Each drive wheel of a warehouse robot turns in an opening of the body, and this piece must line that opening and keep fingers and dirt away from what lies behind. Take the axle as datum, with distances outward from the robot's centreline. The tyre is 180 mm in diameter, spans 288 to 332 mm outward, and can rise 11.9 mm. The body cover has an opening of 122 mm radius, in a wall whose outer face leans in from 329 mm outward, level with the axle, to 313 mm at the top of the opening. The chassis rim lies 20 mm below the axle, with M4 tapped holes 114 mm ahead and behind, 296 mm outward; its underside is 65 mm below the axle. The chassis leaves a radius of 110 mm free from 282 mm outward, and 122.5 mm from 311. Bumpers stand out to 337 mm. The yearly need is 4,000, for both sides of the robot.

The tyre's rise sets the bore. At 104 mm radius it leaves 14 mm over the tyre at rest and 2 mm when the wheel is at its highest. The sleeve runs from 286 to 334 mm outward, 2 mm past each face of the tyre.

That gap alone would not keep fingers out. A test finger is 12 mm thick, so it would enter the 14 mm, reach past the tyre and be pinched when the wheel rises. So the face has a lip over the tyre's outer face, from 334 to 336 mm outward and in to 84 mm radius. At rest it overlaps the tyre by 6 mm and stands 2 mm clear of it, too little for a finger, and it stays 1 mm inside the bumpers. The bore widens toward the back, as it is cored from there. To change a wheel, the robot's lift plate comes off first, then the body cover under it, which hides the arch's screws, and then the arch.

I mould it in ABS. The face is 3 mm thick, the lip 2 mm and the rim 2.7 mm. The sleeve thins from 2.9 mm at the face to 1.8 mm at the back, for draft on both sides. From the bore the section turns outward into a rounded face and back along a rim of 121 mm radius, which stands in the cover's opening with 1 mm of gap. It ends at 315 mm, clear of the chassis. At the top the cover leans in to 313 mm, so this rim alone would fall 2 mm short of it, and a slit of up to 2.4 mm would let dirt in. Above the ears, therefore, an edge about 2.2 mm thick runs on back to 308 mm, with 1.3 mm of gap. The mould's back half forms it, so round the rim the halves still meet level at 315 mm. The section's inside corners have R1.5, half the face's thickness.

The ring is open at the bottom. At the back it ends level with the chassis's underside, at the face 2.6 mm higher. Two ears, 3 mm thick, lie on the chassis rim with 4.8 mm holes for the M4 screws. The piece is symmetrical fore and aft, so one mould serves both sides.

CAD program (CadQuery, mm):

```python
"""Wheel arch. Its axis is z; y is up."""

import math
import cadquery as cq

SIDES = (-1, 1)  # the two ends, fore and aft


def lean(height, angle):
    return height * math.tan(math.radians(angle))


SHUT_OFF = 3
ARCH_R, ARCH_BORE, ARCH_WALL, ARCH_BLENDS, ARCH_CORNER_R = 121, 104, 3, (1, 12, 3), 1.5
ARCH_BACK, ARCH_RIM_BACK, ARCH_RIM, ARCH_FACE = 286, 315, 330, 336
ARCH_LIP_R, ARCH_LIP_T = 84, 2  # keeps fingers out of the gap over the tyre
ARCH_EDGE_BACK = 308  # above the ears the rim runs on so far, as the cover leans in
ARCH_SCREW_X, ARCH_SCREW_Y, ARCH_HOLE, ARCH_EAR_R = 296, 114, 4.8, 1
BOTTOM_Z, RIM_Z = 25, 70
WHEEL_D = 180
AXLE_Z = WHEEL_D / 2
EAR_T = 3
EAR_Y = RIM_Z - AXLE_Z + EAR_T / 2  # middle of the ears


def space_above(origin, normal):
    """A block that stands on the plane and is larger than the arch."""
    return cq.Workplane(cq.Plane(origin, (1, 0, 0), normal)).rect(300, 300).extrude(200)


def arch_section():
    """Radius and z (distance outward) of the arch: bore, lip, face, rim, and back along the inside."""
    # The bore widens toward the back, from where it is cored
    outside = [(ARCH_BORE + 0.3, ARCH_BACK), (ARCH_BORE - 0.3, ARCH_FACE - ARCH_LIP_T), (ARCH_LIP_R, ARCH_FACE - ARCH_LIP_T), (ARCH_LIP_R + 0.2, ARCH_FACE),
               (ARCH_BORE + 5, ARCH_FACE), (ARCH_R - 0.3, ARCH_RIM), (ARCH_R, ARCH_RIM_BACK)]
    inside = [(ARCH_R - ARCH_WALL + 0.3, ARCH_RIM_BACK), (ARCH_R - ARCH_WALL, ARCH_RIM - 2.2), (ARCH_BORE + ARCH_WALL + 1, ARCH_FACE - 2.9), (ARCH_BORE + ARCH_WALL - 0.4, ARCH_FACE - 4), (ARCH_BORE + ARCH_WALL - 0.9, ARCH_BACK)]
    return outside, inside


def is_ear_root(edge):
    """Whether the edge is one where the flat of an ear meets the inside of the arch."""
    centre = edge.Center()
    return (
        abs(centre.y - EAR_Y) < EAR_T
        and math.hypot(centre.x, centre.y) < ARCH_R - ARCH_WALL + 1
        and abs(edge.startPoint().z - edge.endPoint().z) > 0.01
    )


outside, inside = arch_section()

# The ears lie on the chassis
ear_back, ear_front = (EAR_T - 0.3) / 2, (EAR_T - 0.3) / 2 + lean(50, 0.6)
ear_slab = (
    cq.Workplane("YZ", origin=(0, EAR_Y, ARCH_BACK))
    .polyline([(-ear_back, 0), (ear_back, 0), (ear_front, 50), (-ear_front, 50)])
    .close()
    .extrude(150, both=True)
)
ears = (
    cq.Workplane("XZ")
    .polyline([(ARCH_BORE + 1, ARCH_BACK + 3), (ARCH_R - 1.2, ARCH_BACK + 3), (ARCH_R - 0.6, ARCH_RIM - 1), (ARCH_BORE + 1, ARCH_FACE - 1)])
    .close()
    .revolve(360, (0, 0, 0), (0, 1, 0))
    .intersect(ear_slab)
)

# The rim's thinner edge, which ends in the ears
edge = (
    cq.Workplane("XZ")
    .polyline([(ARCH_R - ARCH_WALL + 0.6, ARCH_EDGE_BACK), (ARCH_R - 0.3, ARCH_EDGE_BACK), (ARCH_R - 0.2, ARCH_RIM_BACK + 1), (ARCH_R - ARCH_WALL + 0.5, ARCH_RIM_BACK + 1)])
    .close()
    .revolve(360, (0, 0, 0), (0, 1, 0))
    .intersect(space_above((0, EAR_Y, ARCH_RIM_BACK), (0, 1, lean(1, 1))))
)

points = (outside + inside)[::-1]
section = cq.Sketch().polygon(points + points[:1])
for corner, radius in [*zip(outside[3:], ARCH_BLENDS), *[(at, ARCH_CORNER_R) for at in outside[1:2] + inside[1:4]]]:
    section = section.reset().vertices(cq.selectors.NearestToPointSelector((*corner, 0))).fillet(radius)
section = section.reset()

screw_holes = (
    cq.Workplane("XZ", origin=(0, RIM_Z - AXLE_Z, 0))
    .pushPoints([(s * ARCH_SCREW_Y, ARCH_SCREW_X) for s in SIDES])
    .circle(ARCH_HOLE / 2)
    .extrude(-EAR_T)
)

arch = (
    cq.Workplane("XZ")
    .placeSketch(section)
    .revolve(360, (0, 0, 0), (0, 1, 0))
    .union(ears)
    .edges()
    .filter(is_ear_root)
    .fillet(ARCH_EAR_R)
    .union(edge)
    .cut(screw_holes)
    .intersect(space_above((0, BOTTOM_Z - AXLE_Z, ARCH_BACK), (0, 1, -lean(1, SHUT_OFF))))
)

result = arch
```
